This cover forms the nose, flanks and control deck of a robot vacuum, 1,000 a year, and takes a 100 N slap on its stop button. Axes: x left, y rearward, z up from the floor. It continues the lid's surface: a half-round nose about y 136, radius 193 at z 190 and 150 at z 499. The lid starts at y 115 (top) to y 130 (z 343), the tail cover at y 378, the side panels at y 159 below z 245. Lugs at y 93 support the deck at z 496, and standoffs meet the flanks at x ±188, y 135, z 203. The deck, under a key film, takes a 73.8 x 31.8 display at y 46, a 22 mm button at (70, 51), and 12 mm keys at 14 mm pitch round (-72, 55) and at (-96, 86). Their boards and a sensor bracket hang 8, 7.35 and 12 mm below the top. The nose takes 32 mm camera and lamp windows at z 412 and 346, an indicator window, and 70 x 46 sonar inserts at x ±78, z 217.

ABS, injection moulded with a 3 mm wall, gives the curved surface, the bosses and the openings in one piece, and 1,000 a year can carry the mould. The nose's radius shrinks by 43 mm over its height, so the shell is pulled upward without added draft on the outside. Only the openings in nose and flanks need slides.

The deck lies directly on the lugs, which take the slap together with the flank screws. Bosses under it end at three levels to suit display, keys and sensor bracket, and are 2.3 times their screws' diameter. The display's opening has 0.4 mm of room all round.

Inside each flank a pad gives the standoff an almost upright face, because the wall itself leans. A spot face outside seats the screw. Behind the tail seam the wall runs on as a 2 mm lap, 11 mm long, to which the tail cover is bonded. The sprue stands in a pocket 0.8 mm deep, so that its stub stays under the key film.

The model, in CadQuery:

```python
"""Shell."""

import math
import cadquery as cq

WALL = 3  # shell, lid and panels
SEAM = 0.6
SKIN = [(10, 196.3, 214), (135, 195.4, 213), (260, 189, 208), (385, 173.2, 194.5), (510, 148, 173)]  # height, half width, tail radius
NOSE_Y, TAIL_Y = 136, 285  # centres of nose and tail
CORNER_R = 30
EDGE_R = 5
TOP_Z = 499
LID_Z = 343
PANEL_Z = 245
RIM_Z = 190
LID_Y = (115, 130)  # the lid's front seam, at the top and at its foot
PANEL_Y = (159, 378)
TAIL_LAP, TAIL_LAP_T = 11, 2  # the shell runs on behind the tail cover
CAMERA_Z, LAMP_Z, EYE_D = 412, 346, 32
SONAR_X = 78
SONAR_Z = 217
HORN_PLATE = (70, 46)
HORN_WALL = 1.5
LENS_Z = 453
DISPLAY, DISPLAY_Y = (74, 32), 46
DISPLAY_HOLES = (84, 36)
STOP_AT = (70, 51)
STOP_HOLE = 22.3
KEY_AT, KEY_PITCH = (-72, 55), 14
KEY_D, KEY_H = 12, 7.35  # the hole under each key; a switch with its play under the film
KEYS = [(KEY_AT[0] + KEY_PITCH * i, KEY_AT[1] + KEY_PITCH * j) for i, j in ((0, 0), (1, 0), (-1, 0), (0, 1), (0, -1))] + [(-96, 86)]
GATE_POCKET, SHELL_GATE = (8, 0.8), (0, 95)  # across and deep: the stub of the shell's sprue lies sunk under the key film
PLATE = 3
SIDE_X = 168  # inner face of the side plates
SENSOR_TOP_Z = 487
SIDES = (1, -1)
CLEAR = {2: 2.4, 2.2: 2.5, 2.9: 3.4, 3: 3.4, 3.5: 4, 4: 4.5, 5: 5.5}  # clearance holes
PILOT = {2.2: 1.7, 2.9: 2.3, 3.5: 2.8}  # for thread-forming screws

SIDE_OUT = SIDE_X + PLATE
SHELL_SCREW_AT = (135, 203)
SHELL_STANDOFF = 17
DISPLAY_Z, KEY_BOARD_Z = TOP_Z - 8, TOP_Z - KEY_H  # faces of the bosses
DISPLAY_SCREWS = [(s * DISPLAY_HOLES[0] / 2, DISPLAY_Y + t * DISPLAY_HOLES[1] / 2) for s in SIDES for t in SIDES]
KEY_BOARD_AT = (-77, 68)
KEY_BOARD_HOLES = (48, 58)
KEY_BOARD_SCREWS = [(KEY_BOARD_AT[0] + s * KEY_BOARD_HOLES[0] / 2, KEY_BOARD_AT[1] + t * KEY_BOARD_HOLES[1] / 2) for s in SIDES for t in SIDES]
SENSOR_SCREWS = [(s * 14, 11) for s in SIDES]
DECK_BOSSES = [(DISPLAY_SCREWS, 2.2, DISPLAY_Z), (KEY_BOARD_SCREWS, 2.2, KEY_BOARD_Z), (SENSOR_SCREWS, 2.9, SENSOR_TOP_Z)]


def tan(degrees):
    return math.tan(math.radians(degrees))


def pegs(points, inward, d, length, draft=0.5):
    """Cones that are d across at each point and reach inward; a negative draft narrows them."""
    cones = [
        cq.Solid.makeCone(d / 2, d / 2 + length * tan(draft), length, cq.Vector(*point), cq.Vector(*inward))
        for point in points
    ]
    return cq.Workplane(obj=cq.Compound.makeCompound(cones))


def block(x, y, z):
    return cq.Workplane("XY").box(x[1] - x[0], y[1] - y[0], z[1] - z[0], centered=False).translate((x[0], y[0], z[0]))


def side_zone(points):
    """A side view, drawn in y and z, that reaches across the whole body."""
    return cq.Workplane("YZ", origin=(-300, 0, 0)).polyline(points).close().extrude(600)


def plan(z, half, tail, corner):
    """The body seen from above: a round nose, straight flanks and a round tail."""
    y = TAIL_Y + math.sqrt((tail - corner) ** 2 - (half - corner) ** 2)
    grow = tail / (tail - corner)
    joint = ((half - corner) * grow, TAIL_Y + (y - TAIL_Y) * grow)
    return (
        cq.Workplane("XY", origin=(0, 0, z))
        .moveTo(-half, NOSE_Y)
        .threePointArc((0, NOSE_Y - half), (half, NOSE_Y))
        .lineTo(half, y)
        .radiusArc(joint, -corner)
        .threePointArc((0, TAIL_Y + tail), (-joint[0], joint[1]))
        .radiusArc((-half, y), -corner)
        .close()
        .val()
    )


def skin(inset=0):
    """The body's outer shape as one solid, or what lies inset under its surface."""
    sections = [plan(z, half - inset, tail - inset, CORNER_R - inset) for z, half, tail in SKIN]
    return (
        cq.Workplane(obj=cq.Solid.makeLoft(sections))
        .cut(block((-300, 300), (-200, 700), (TOP_Z - inset, TOP_Z + 100)))
        .faces(">Z")
        .edges()
        .fillet(max(EDGE_R - inset, 1))
    )


def lid_zone():
    """All that lies behind and above the lid's seam."""
    lean = (LID_Y[1] - LID_Y[0]) / (TOP_Z - LID_Z)
    return (
        side_zone([(LID_Y[1], LID_Z), (600, LID_Z), (600, TOP_Z + 100), (LID_Y[0] - 100 * lean, TOP_Z + 100)])
        .edges(cq.selectors.NearestToPointSelector((0, LID_Y[1], LID_Z)))
        .fillet(14)
    )


def under_rim():
    """All that lies under the shell's stepped rim."""
    return side_zone([(-200, 0), (600, 0), (600, PANEL_Z), (PANEL_Y[0] + 0.9, PANEL_Z), (PANEL_Y[0] - 0.2, RIM_Z), (-200, RIM_Z)])


def horn_outline(side, grow, draft=1):
    """The oblong of a sonar insert, drawn along y through the nose."""
    sections = [
        cq.Workplane("XZ", origin=(side * SONAR_X, y, SONAR_Z))
        .slot2D(HORN_PLATE[0] + 2 * (grow + more), HORN_PLATE[1] + 2 * (grow + more))
        .val()
        for y, more in ((-90, 50 * tan(draft)), (10, -50 * tan(draft)))
    ]
    return cq.Workplane(obj=cq.Solid.makeLoft(sections, True))


def nose_openings():
    """Camera, lamp, indicator window and the stepped seats of the sonar inserts."""
    cuts = pegs([(0, -90, z) for z in (CAMERA_Z, LAMP_Z)], (0, 1, 0), EYE_D + 1.7, 70, -1)
    cuts = cuts.union(block((-6, 6), (-90, -8), (LENS_Z + 5, LENS_Z + 33)))
    horn_seat = skin(HORN_WALL + 0.2)
    for s in SIDES:
        cuts = cuts.union(horn_outline(s, -1.8))
        cuts = cuts.union(horn_outline(s, SEAM).cut(horn_seat))  # the seam has room for the stub of the insert's gate
    return cuts


def behind_seam(past=0):
    """All that lies behind the tail cover's seam, which leans for draft."""
    y = PANEL_Y[1] + past
    return side_zone([(y + PANEL_Z * tan(1), 0), (600, 0), (600, 600), (y - (600 - PANEL_Z) * tan(1), 600)])


def standoff_pad(side):
    """A rib inside the flank on which the standoff bears."""
    face, z = SIDE_OUT + SHELL_STANDOFF, SHELL_SCREW_AT[1]
    outline = [(face + 0.1, z - 6), (face + 3.5, z - 6), (face + 1, z + 45), (face - 0.35, z + 45)]
    return (
        cq.Workplane("XZ", origin=(0, SHELL_SCREW_AT[0] + 5.5, 0))
        .polyline([(side * x, h) for x, h in outline])
        .close()
        .extrude(11)
    )


def make_shell():
    walls = skin().cut(skin(WALL)).cut(behind_seam())
    laps = (
        skin(WALL - 1)
        .cut(skin(WALL + TAIL_LAP_T))
        .cut(behind_seam().cut(skin(WALL + 0.1)))
        .intersect(behind_seam(-TAIL_LAP).cut(behind_seam(TAIL_LAP)))
    )
    shell = walls.union(laps).cut(lid_zone()).cut(under_rim())

    bosses = [([(x, y, z) for x, y in screws], d, TOP_Z - WALL - z) for screws, d, z in DECK_BOSSES]
    for faces, d, rise in bosses:
        shell = shell.union(pegs(faces, (0, 0, 1), 2.3 * d, rise + 0.5))
    for s in SIDES:
        shell = shell.union(standoff_pad(s))

    for faces, d, rise in bosses:
        shell = shell.cut(pegs(faces, (0, 0, 1), PILOT[d], rise + 0.8, -0.3))
    shell = shell.cut(nose_openings())
    for s in SIDES:
        shell = shell.cut(shell_screw_hole(s))
    shell = shell.cut(pegs([(*SHELL_GATE, TOP_Z)], (0, 0, -1), *GATE_POCKET, -30))

    deck = cq.Workplane("XY", origin=(0, 0, TOP_Z))
    display = (
        deck.center(0, DISPLAY_Y)
        .rect(DISPLAY[0] + 0.6, DISPLAY[1] + 0.6)
        .extrude(-WALL)
        .edges("|Z")
        .fillet(0.5)
    )
    stop = cq.Workplane("XY", origin=(*STOP_AT, TOP_Z)).circle(STOP_HOLE / 2).extrude(-WALL)
    keys = cq.Workplane("XY", origin=(0, 0, TOP_Z)).pushPoints(KEYS).circle(KEY_D / 2).extrude(-WALL)
    return shell.cut(display).cut(stop).cut(keys)


def shell_screw_hole(side):
    """Each flank has a spot face and a hole for the screw into its standoff."""
    x = SIDE_OUT + SHELL_STANDOFF + WALL
    spot_face = pegs([(side * (x + 35), *SHELL_SCREW_AT)], (-side, 0, 0), 9.4, 35, -1)
    return spot_face.union(pegs([(side * (x + 1), *SHELL_SCREW_AT)], (-side, 0, 0), CLEAR[4] + 0.1, 7, -0.5))


result = make_shell()
```
